Background: a patrol robot has two front lamps that glow evenly in cyan. This part is the lamp's window and also carries its LED board.

Requirements, with depth measured inward from the shell's outer face:
- It fills an opening of 97.8 × 29.8 mm, corner radius 2.2, in an ABS wall 3.1 mm thick, and lies flush outside.
- The LED board is 92 × 28 × 1.6 mm, with two 3.2 mm holes 80 mm apart on its long middle line. It goes in from behind.
- Single LEDs must not show as dots.
- It withstands hose water, sunlight and flying grit.
- No fixing may be seen from outside.
- 200 a year.

At 200 a year a mould is hard to justify, so I mill the lens from tinted opal polycarbonate, back first. It is tough enough for grit, and the opal spreads the light. Plain polycarbonate yellows and turns brittle in sunlight, so the sheet must have a UV-protected skin, which is left unmilled as the lens's front.

The front block is 97 × 29 mm, 0.4 mm clear of the opening all round. Behind the wall a 2 mm flange of 107 × 39 mm overlaps the shell by 4.6 mm on every side; there it is bonded, which seals the joint and hides it.

A pocket of 71 × 24 mm thins the lit face to 2 mm. Two 7 mm posts, 80 mm apart, hold the board 12 mm behind the front, so the light has 10 mm in which to spread. Their 2.3 mm holes take 2.9 mm tapping screws and stop 3.4 mm short of the front.

Outside the pocket the lens is 5.1 mm thick, not 2 mm, so with a bare front a strip 13 mm wide at each end stays darker, and the screws in it can show as shadows. The front therefore gets an opaque black border, 13 mm wide at the ends and 2.5 mm at top and bottom, which leaves the 71 × 24 mm face to shine. It is sprayed on after milling, with that face and the flange masked, in a paint made for polycarbonate, as strong solvents craze the sheet. The flange's adhesive is black too and fills the 0.4 mm gap, or a line of light would frame the border. Grit can chip the paint, and a chip over the thick part lets light through until it is touched up.

The part in CadQuery (millimetres):

```python
"""Lamp lens. The shell's outer face is z = 0 and z points out of the shell, so depths are negative."""

import cadquery as cq

SHELL_WALL = 3.1
LAMP_W = 97
LAMP_H = 29
LAMP_SCREWS = [(-40, 0), (40, 0)]
LAMP_DEPTH = 12


def block(w, h, r, start, end):
    """A centred plate with rounded corners, between two levels."""
    return cq.Workplane("XY", origin=(0, 0, start)).rect(w, h).extrude(end - start).edges("|Z").fillet(r)


def rod(d, start, end, spots):
    return cq.Workplane("XY", origin=(0, 0, start)).pushPoints(spots).circle(d / 2).extrude(end - start)


back = -SHELL_WALL
lens = (
    block(LAMP_W, LAMP_H, 2, back, 0)
    .union(block(LAMP_W + 10, LAMP_H + 10, 4, back - 2, back))
    .cut(block(LAMP_W - 26, LAMP_H - 5, 2, back - 2, -2))  # behind the lit face; the front round it is painted black
    .union(rod(7, -LAMP_DEPTH, back - 2, LAMP_SCREWS))
    .cut(rod(2.3, -LAMP_DEPTH, -3.4, LAMP_SCREWS))
)

result = lens
```
